Joins a landing leg to the underside of a quadcopter's body plate. The datum is the plate's underside, midway between the two holes.

- Body plate: 2 mm thick, with two 3.4 mm holes 30 mm apart, fore and aft.
- Leg: a tube of 16 mm outside diameter, leaning outward 22° from plumb, square to the line of the holes. It has a 3.4 mm cross hole, parallel to that line, 7 mm from its upper end.
- Landing: 150 N straight up on the foot, whose centre is about 109 mm down the leg and 41 mm outboard.
- A battery tray passes inboard, its edge 12.5 mm from the datum and 10 mm below the plate.
- A hinge screw's head, 4.5 mm across and 2.5 mm high, sits under the plate with its centre 14.3 mm outboard of the datum.
- Outdoor use, rough landings, replaceable with hand tools.
- 800 a year.

The landing force acts 41 mm outboard, so it bends the mount with about 6 N m. That moment settles both the section and the way it is printed.

The socket is 21 mm across with a 16.3 mm bore, which gives 579 mm³ and about 11 MPa. ABS carries this along its layers but is weaker between them. The mount is therefore printed standing on the flange's inner edge, so the layers run down the socket.

The flange is 23 × 40 × 4.5 mm. Its edge is 11.5 mm from the bolts, and this lever keeps the pull to about 190 N a bolt. It also clears the battery tray, and the hinge screw's head by 0.5 mm, so it can't grow outward.

The tube enters 16 mm and has 0.15 mm a side for adhesive. A cross bolt backs up the bond. Its head and nut sit on flats cut into the round socket, 19.4 mm apart.

The part in FreeCAD (millimetres):

```python
"""Leg mount."""

import FreeCAD as App
import Part
from FreeCAD import Vector

CLEAR = {2.5: 2.9, 3: 3.4}
BREAK = 0.3  # how far the seat cutters run out past the socket's side
LEG_LEAN = 22
LEG_FLANGE, LEG_BOLT_Y = (23, 40, 4.5), 15
LEG_SOCKET_D, LEG_SOCKET_L, LEG_BORE = 21, 19, 16.3
LEG_SEAT_D, LEG_SEAT_Y = 7.5, 9.7  # flat seats for the cross bolt's head and nut
LEG_TOP, LEG_HOLE = 3, 7  # tube end below the flange, cross hole from that end

LEG_AXIS = App.Placement(
    Vector(0, 0, -LEG_FLANGE[2]), App.Rotation(Vector(0, 1, 0), -LEG_LEAN)
)  # in the mount, whose top face is z = 0

# Socket, cut off level at the underside of the flange
socket = Part.makeCylinder(
    LEG_SOCKET_D / 2, LEG_SOCKET_L + LEG_SOCKET_D / 2, Vector(0, 0, -LEG_SOCKET_L)
).transformed(LEG_AXIS.toMatrix())
socket = socket.cut(Part.makeBox(100, 100, 50, Vector(-50, -50, -LEG_FLANGE[2])))

# Flange with rounded corners
flange = Part.makeBox(*LEG_FLANGE, Vector(-LEG_FLANGE[0] / 2, -LEG_FLANGE[1] / 2, -LEG_FLANGE[2]))
corners = [e for e in flange.Edges if abs(e.CenterOfMass.z + LEG_FLANGE[2] / 2) < 1e-6]
flange = flange.makeFillet(3, corners)

mount = flange.fuse(socket).removeSplitter()

# Bore, cross hole and bolt seats, drawn along the leg's own axis
cross_z = -LEG_TOP - LEG_HOLE
leg_cutters = [
    Part.makeCylinder(LEG_BORE / 2, LEG_SOCKET_L, Vector(0, 0, -LEG_TOP - LEG_SOCKET_L)),
    Part.makeCylinder(
        CLEAR[3] / 2, LEG_SOCKET_D + 1, Vector(0, -(LEG_SOCKET_D + 1) / 2, cross_z), Vector(0, 1, 0)
    ),
]
for side in (-1, 1):
    leg_cutters.append(
        Part.makeCylinder(
            LEG_SEAT_D / 2,
            LEG_SOCKET_D / 2 - LEG_SEAT_Y + BREAK,
            Vector(0, side * LEG_SEAT_Y, cross_z),
            Vector(0, side, 0),
        )
    )
for cutter in leg_cutters:
    mount = mount.cut(cutter.transformed(LEG_AXIS.toMatrix()))

# Flange bolt holes
for y in (-LEG_BOLT_Y, LEG_BOLT_Y):
    mount = mount.cut(Part.makeCylinder(CLEAR[3] / 2, LEG_FLANGE[2], Vector(0, y, -LEG_FLANGE[2])))

result = mount.removeSplitter()
Part.show(result)
```
